Two cooling ducts of an oven lie one above the other behind it, and both must open and shut together. This shaft links their flaps to one motor above. Heights are from the lower duct's axis.

- Turns in 6.3 mm holes through both ducts, which are 70 mm across, with axes at 0 and 196 mm.
- Is gripped by a coupling of 6 mm bore between 260 and 270 mm.
- Carries a 1.5 mm flap in each duct, flat against its side. Each flap has two 3.4 mm holes, 12 mm above and below the duct's axis.
- Takes up to 0.26 N m if a flap jams.
- The upper duct carries air at up to 350 °C.
- Yearly need: 1,000.

Bores and coupling ask for 6 mm, so I use bright round bar of stainless 304 as it comes, sawn to 311 mm. It ends at the coupling's inner limit above and 6 mm below the lower duct. That end is free, so the hot shaft can grow downward.

Four M3 holes, tapped right through, take the flaps' screws at 29, 53, 225 and 249 mm from the lower end. All four point the same way, so both flaps lie parallel and shut together. An M3 hole leaves 1.5 mm of metal on each side.

At 0.26 N m the plain bar sees 260 / 42.4 = 6 MPa, and the holes leave ample reserve. Over the 270 mm to the lower flap it twists 0.4°, so one motor at the top can seat both.

CAD program (FreeCAD, mm):

```python
"""Flap shaft. Its lower end lies on z = 0, 41 mm below the lower duct's axis.

DUCTS and FLAP_SHAFT_Z give heights above the bench.
"""

import FreeCAD as App
import Part
from FreeCAD import Vector


def about(middle, width):
    return (middle - width / 2, middle + width / 2)


def grid(us, vs):
    return [(u, v) for u in us for v in vs]


OVEN_AXIS = (216, 232)
DUCTS = grid([326], about(OVEN_AXIS[1], 196))
DUCT_D = 70
FLAP_SHAFT_Z = (DUCTS[0][1] - DUCT_D / 2 - 6, 404)
FLAP_HOLES = (-12, 12)

shaft = Part.makeCylinder(6 / 2, FLAP_SHAFT_Z[1] - FLAP_SHAFT_Z[0])
holes = [
    Part.makeCylinder(3 / 2, 8, Vector(0, -4, z + dz - FLAP_SHAFT_Z[0]), Vector(0, 1, 0))
    for _, z in DUCTS
    for dz in FLAP_HOLES
]

result = shaft.cut(holes)
Part.show(result)
```
